- Purpose: stop a 36 g battery from rattling in the bay of a small quadcopter, whatever the thickness of the pack.
- Datum: the bay's floor, z = 0; y toward the nose.
- The pack slides in from the rear over two rails, whose tops are at z 5, and must end up against a roof at z 19.5.
- Packs are nominally 13.5 mm thick and at most 14; they cover y -39 to 21.
- Between the rails 16.9 mm is free. Air vents in the floor begin at y 3.3 and must stay open; the floor is usable from y -30.
- Upward push: 3 to 6 N, so that the pack stays put in hard flying but comes out by hand.
- The leading edge of the pack must not catch or peel anything off.
- 0 to 40 °C, 100,000 a year.

A soft spring with a long stroke suits packs of varying thickness, and a block of polyether foam does that without a mould.

A nominal pack against the roof has its underside at z 6. The pad is 8 mm high, so it is squeezed by 2 mm, a quarter of its height. At about 20 kPa, the flat top of 10 x 20 mm pushes with 0.02 x 200 = 4 N, eleven times the pack's weight. A 14 mm pack squeezes it by 2.5 mm, which foam takes with little more force.

Toward the rear the last 10 mm slope down to 3.5 mm, below the rails. The incoming pack meets the slope and presses the foam down before it can push it forward.

The pad is 10 mm wide and 30 mm long, which fits between the rails and behind the vents. I blank it on its side, so that a plain steel-rule die cuts the slope in the same stroke.

CAD program (CadQuery, mm):

```python
"""Battery pad, drawn on its side: x toward the nose, y up from the bay's floor, to which it is glued, z across. Its middle, x = 0, lies at y -13 in the bay."""

import cadquery as cq

BATTERY_PAD = (10, 30, 8)
BATTERY_PAD_RAMP = (10, 4.5)


def battery_pad_outline():
    """Seen from the side, with a ramp toward the rear."""
    _, long, high = BATTERY_PAD
    return [(-long / 2, 0), (long / 2, 0), (long / 2, high), (BATTERY_PAD_RAMP[0] - long / 2, high), (-long / 2, high - BATTERY_PAD_RAMP[1])]


outline = battery_pad_outline()
depth = BATTERY_PAD[0]

result = cq.Workplane("XY").polyline(outline).close().extrude(depth)
```
